A mains control box on a press needs a removable top. Heights are from the box's underside, lengths from its rear wall.

- The box is 152 mm wide outside. Its rear wall is 76.5 mm high, its side walls 75 mm. The opening runs 80 mm forwards.
- Fixing points lie at a height of 66 mm, 18 and 64 mm from the rear, on both sides. On the right there are M3 threads in the wall. On the left there are fixed 3 mm pegs that stand out by 3 mm.
- Only 13 mm separates the left wall from a fixed guard, so no screwdriver gets in there.
- The top must come off upwards, for service only, and with a tool.
- It must carry an M4 earth stud inside, 30 mm right of the middle and 62 mm from the rear.

Annual need: 400.

With no access on the left, the lid hooks on there and is screwed on the right only. I fold it from 2 mm 5052 aluminium as a shallow channel, laser cut and powder coated. Its sides overlap the box with 0.25 mm of play each and reach 20 mm down, past the fixing points.

The left side has two slots, 3.6 mm wide, each with a mouth open to the lower edge. The lid is lowered 8 mm too far to the rear, so that the pegs enter the mouths, and then slid forwards. The pegs now hold it down. On the right, two 3.6 mm holes meet the M3 threads, and the screws also stop the lid from sliding back. Live parts can be reached only with a screwdriver.

The underside lies at a height of 77 mm, just above the rear wall. A 4 mm hole takes the pressed-in earth stud. The stud's thread and a 10 mm circle round it on the underside are masked from the powder, so that the earth terminal lies on bare metal. Front and rear edges are left flat, so there are only two folds.

The model, in OpenSCAD:

```openscad
// Lid. Upside down: its top lies on z = 0.

$fn = 96;

SHELL_W = 158;
CASE_W = SHELL_W - 6;
CASE_H = 77;
CASE_T = 2;
LID_L = 80;
LID_FLANGE = 16;
LID_PLAY = 0.25;
LID_SCREWS = [-18, -64];
LID_SCREW_Z = 66;
LID_SLIDE = 8;
LID_EARTH = [30, -62];

t = CASE_T;
half = CASE_W / 2 - CASE_T + LID_PLAY;
lift = 2 * t;  // outer radius of the folds
width = 2 * (half + lift);
height = lift + LID_FLANGE;

hole_d = 3.6;
holes = [for (y = LID_SCREWS) [y, CASE_H + t - LID_SCREW_Z]];
eps = 0.01;

// rectangle on the x axis with its two lower corners rounded
module folded(w, h, r) {
    hull() {
        for (x = [-w / 2 + r, w / 2 - r])
            translate([x, r]) circle(r);
        translate([-w / 2, r]) square([w, h - r]);
    }
}

module tray() {
    rotate([90, 0, 0])
        linear_extrude(LID_L)
            difference() {
                folded(width, height, lift);
                translate([0, t]) folded(width - 2 * t, height, lift - t);
            }
}

// bayonet slot for a peg, with its entry from the rim
module bayonet() {
    hull()
        for (y = [-LID_SLIDE, 0])
            translate([y, 0]) circle(d = hole_d);
    translate([-LID_SLIDE - hole_d / 2, 0]) square([hole_d, LID_FLANGE]);
}

difference() {
    tray();

    // screw holes
    translate([-CASE_W, 0, 0])
        rotate([90, 0, 90])
            linear_extrude(CASE_W)
                for (p = holes) translate(p) circle(d = hole_d);

    // bayonet slots for the pegs
    rotate([90, 0, 90])
        linear_extrude(CASE_W)
            for (p = holes) translate(p) bayonet();

    // earth screw
    translate([-LID_EARTH[0], LID_EARTH[1], -eps])
        cylinder(d = 4, h = t + 2 * eps);
}
```
